We need a cap for the top of each claw pivot on an excavator gripper. It keeps the pivot pin from dropping out downward and closes the bore against mud.

Take the floor of the cap's seat as datum. The seat is 50 mm in diameter inside a ring that rises 10 mm. The pin's bore in the floor is 40 mm with a 0.5 mm chamfer. The pin ends 2 mm below the floor and has a central M10 thread, 18 mm deep. Its head at the far end needs 0.3 mm of axial float, so tightening the cap must not squeeze the frame between the two. Claw thrust goes elsewhere; the cap holds only the pin's weight and friction. It gets jet washed. Make 800 a year.

The trap here is clamping the frame. So the cap has a pilot 2 mm deep that lands on the pin's end just as the flange reaches the seat. The screw then pulls cap and pin together, and the 0.3 mm float remains.

The pilot is 39.8 mm in the 40 mm bore, with a lead at its edge, and centres the cap. The flange is 46 mm, leaving 2 mm all round in the seat. It is 3 mm thick at the rim and rises to 5.5 mm in the middle, so it stays 4.5 mm below the ring. An M10 button head screw goes through the 11 mm hole; its top ends 1 mm above the ring.

Every surface is round, so I turn it from C45 bar. Zinc plating protects it in the wet.

The model, in FreeCAD:

```python
"""Pivot cap."""

import FreeCAD as App
import Part
from FreeCAD import Vector

PIVOT_D = 40
CAP_D, CAP_T, CAP_PILOT, CAP_HOLE_D = 46, 5.5, 2, 11


def section(points):
    """Half the section of a turned piece, as (diameter, z)."""
    corners = [Vector(d / 2, 0, z) for d, z in points]
    return Part.Face(Part.makePolygon(corners + corners[:1]))


CAP = [(CAP_HOLE_D, -CAP_PILOT), (PIVOT_D - 1.2, -CAP_PILOT), (PIVOT_D - 0.2, 0.5 - CAP_PILOT), (PIVOT_D - 0.2, 0), (CAP_D, 0),
       (CAP_D, CAP_T - 2.5), (CAP_D - 2, CAP_T - 1.5), (CAP_D - 10, CAP_T - 1.5), (CAP_D - 13, CAP_T), (CAP_HOLE_D, CAP_T)]

part = section(CAP).revolve(Vector(0, 0, 0), Vector(0, 0, 1), 360)

result = Part.makeSolid(part.Shells[0])
Part.show(result)
```
